One part a year joins the plugging head of a charging robot to the lift that carries it, indoors. With the connector's axis and the lift plate's front face as datums, the lift plate begins 60 mm to the side of the axis and has M6 threads at 78 and 108 mm, 13 mm below and 45 mm above the axis, with two 5 mm dowels at the same distances, 16 mm above it; the head's side plate has its outer face 40 mm from the axis and M6 threads 13 and 45 mm ahead of the lift plate, 3 and 29 mm above the axis. A camera arm needs two M5 threads 58 mm ahead of the lift plate, at 76 and 100 mm to the side and 16 mm up, and a misaligned plug may push 86 N sideways, 630 mm ahead.

Two faces at right angles must be joined stiffly, and a solid block does this with no weld to distort. It is 80 × 80 × 58 mm of 6061-T6, about 1 kg, milled square.

The sideways push is the hard case: 86 × 0.63 = 54 N·m. Tilting about the block's outer edge, it puts about 600 N on each of the two screws farthest from that edge, which M6 carries easily.

Screws to the lift run through from the front with sunk heads. Those to the side plate enter from the far side, where counterbores 42 mm deep let 50 mm screws do instead of very long ones. The two sets cross at different heights and miss each other by almost 6 mm.

One dowel enters a round hole and the other a slot pointing at it, so the position repeats after removal without two exact hole distances.

The part in build123d (millimetres):

```python
"""Head block. X runs to the side and Y up from the connector's axis; Z runs ahead, with the lift plate's front face at Z = 111."""

from build123d import *

CUT = Mode.SUBTRACT
X = Vector(1, 0, 0)
Z = Vector(0, 0, 1)
BOTH = (-1, 1)
CLEAR = {3: 3.4, 4: 4.5, 5: 5.5, 6: 6.6, 8: 9}
COUNTERBORE = {3: 6.2, 4: 7.8, 5: 9.5, 6: 11, 8: 14}
LEAD = 0.5  # lead-in chamfer of the dowel seats
DOWEL_D = 5
DOWEL_HOLE = 8
DOWEL_SLOT = (7, 5.02)
POST_D = 50
SECTION = 56
HALF = SECTION / 2
CARRIAGE_TOP = 40
TRAVERSE_X = POST_D + HALF
ADAPTER_T = 38
LIFT_X = TRAVERSE_X + CARRIAGE_TOP + ADAPTER_T + HALF
LIFT_PLATE_T = 12
HEAD_AT = Vector(125, 288, 462)
BODY_W = 48
BODY_H = 112
PLATE_T, PLATE_END, BLOCK_L, BLOCK_H = 16, 169, 80, 80
BLOCK_REAR = LIFT_X + CARRIAGE_TOP + LIFT_PLATE_T - HEAD_AT.X
BLOCK_SIDE, BLOCK_MID = BODY_W / 2 + PLATE_T, (BODY_H - BLOCK_H) / 2
BLOCK_FRONT_SCREWS = [(x, BLOCK_MID + s * 29) for x in (78, 108) for s in BOTH]
BLOCK_DOWELS = [(78, BLOCK_MID), (108, BLOCK_MID)]
BLOCK_SIDE_SCREWS = [(BLOCK_MID + s * 13, z) for s in BOTH for z in (124, 156)]
ARM_SCREWS = (76, 100)


def on_z(points, z):
    return [(x, y, z) for x, y in points]


def on_x(points, x):
    return [(x, y, z) for y, z in points]


def facing(point, way):
    """The place at a point whose Z axis looks along way."""
    return Plane(origin=point, z_dir=way).location


def block(x0, x1, y0, y1, z0, z1, mode=Mode.ADD):
    with Locations(((x0 + x1) / 2, (y0 + y1) / 2, (z0 + z1) / 2)):
        Box(abs(x1 - x0), abs(y1 - y0), abs(z1 - z0), mode=mode)


def bosses(d, points, way, length, mode=Mode.ADD):
    with Locations(*[facing(p, way) for p in points]):
        Cylinder(d / 2, length, align=(Align.CENTER, Align.CENTER, Align.MIN), mode=mode)


def holes(d, points, way, depth, lead=0):
    """Holes from the points along way; tapped ones have their major diameter."""
    bosses(d, points, way, depth, CUT)
    if lead:
        with Locations(*[facing(p, way) for p in points]):
            Cone(d / 2 + lead, d / 2, lead, align=(Align.CENTER, Align.CENTER, Align.MIN), mode=CUT)


def counterbores(size, points, way, depth, sunk):
    holes(CLEAR[size], points, way, depth)
    holes(COUNTERBORE[size], points, way, sunk)


def slot(length, width, centre, along, way, depth, mode=CUT, taper=0):
    with BuildSketch(Plane(centre, along, way), mode=Mode.PRIVATE) as outline:
        SlotOverall(length, width)
    extrude(outline.sketch, depth, dir=way, taper=taper, mode=mode)


def dowel_seats(points, way):
    """A reamed hole for the first dowel, and for the second a slot that points at it and takes up the scatter of their distance."""
    first, second = map(Vector, points)
    holes(DOWEL_D, [first], way, DOWEL_HOLE, LEAD)
    slot(*DOWEL_SLOT, second, second - first, way, DOWEL_HOLE)
    slot(*[size + 2 * LEAD for size in DOWEL_SLOT], second, second - first, way, LEAD, taper=45)


far = BLOCK_SIDE + BLOCK_L
with BuildPart() as head:
    block(BLOCK_SIDE, far, BODY_H / 2 - BLOCK_H, BODY_H / 2, BLOCK_REAR, PLATE_END)
    counterbores(6, on_z(BLOCK_FRONT_SCREWS, PLATE_END), -Z, PLATE_END - BLOCK_REAR, 8.5)
    counterbores(6, on_x(BLOCK_SIDE_SCREWS, far), -X, BLOCK_L, 42)
    dowel_seats(on_z(BLOCK_DOWELS, BLOCK_REAR), Z)
    holes(5, [(x, BLOCK_MID, PLATE_END) for x in ARM_SCREWS], -Z, 12)

result = head.part
```
